A plasma electrode is fed through a steel stud at up to 800 V DC. The stud passes through an earthed aluminium shield, and this part keeps the two apart. At our 2 mbar, a gas gap much over 3 mm between live and earthed metal can light a discharge where we don't want one.

Heights start at the electrode's back. The stud is 8 mm thick up to 16 mm, then has a head of 12.7 mm up to 32 mm. The shield begins at 3 mm and ends at 32 mm, with a hole of 19 mm. At 29 mm lies the floor of a recess for the lead's lug; do not rise above it.

The part goes in from above, before the stud. The whole assembly later swings up by 70° with the chamber's lid, and nothing may drop out. It gets up to 180 °C, close to oxygen plasma. Ten a year.

Between the 8 mm stud and the 19 mm hole there would be 5.5 mm of gas, enough for a discharge. The bush fills that space with solid insulator. Alumina withstands oxygen plasma and the heat, and a plain round shape can be pressed and fired.

It stands on the electrode and is 29 mm high, level with the floor of the lug's recess. The outside is 18.5 mm, so it drops through the hole with 0.25 mm to spare all round. A small chamfer at the foot helps it in.

The bore follows the stud: 8.4 mm up to a step at 15.5 mm, then 13.5 mm round the head. The step lies 0.5 mm below the head. The stud can thus be tightened on the electrode without pressing on the ceramic, yet its head holds the bush when the lid swings up.

The thinnest wall is 2.5 mm. At 800 V it sees 800/2.5 = 320 V/mm, far below what alumina withstands.

CAD program (FreeCAD, mm):

```python
"""Stud bush. z = 0 is the top of shield and stud, 32 mm above the electrode's back."""

import FreeCAD as App
import Part
from FreeCAD import Vector

PLATE = 12.7
WAFER_Z = 1260
GAS_GAP = 2.5
SECTOR_T = 25
SECTOR_Z = WAFER_Z + GAS_GAP
HEAD_Z = SECTOR_Z + SECTOR_T
HEAD_TOP = HEAD_Z + PLATE
DARK_SPACE = 3
ELECTRODE_Z = SECTOR_Z + 28
PLASMA_SHIELD_H = 35
STUD_D = 8
STUD_HEAD = 16
STUD_HOLE = 19
STUD_L = HEAD_TOP + PLASMA_SHIELD_H - ELECTRODE_Z - PLATE  # ends level with the shield

bore, outside, collar = STUD_D + 0.4, STUD_HOLE - 0.5, -STUD_HEAD - 0.5  # stands on the electrode, under the stud's head

tip = Part.makeCone((outside - 1) / 2, outside / 2, 0.5, Vector(0, 0, -STUD_L))
body = Part.makeCylinder(outside / 2, STUD_L - 0.5 - DARK_SPACE, Vector(0, 0, 0.5 - STUD_L))
stud_hole = Part.makeCylinder(bore / 2, STUD_L + 2, Vector(0, 0, -STUD_L - 1))
head_hole = Part.makeCylinder(13.5 / 2, -collar, Vector(0, 0, collar))

result = tip.fuse(body).cut(stud_hole).cut(head_hole).removeSplitter()
Part.show(result)
```
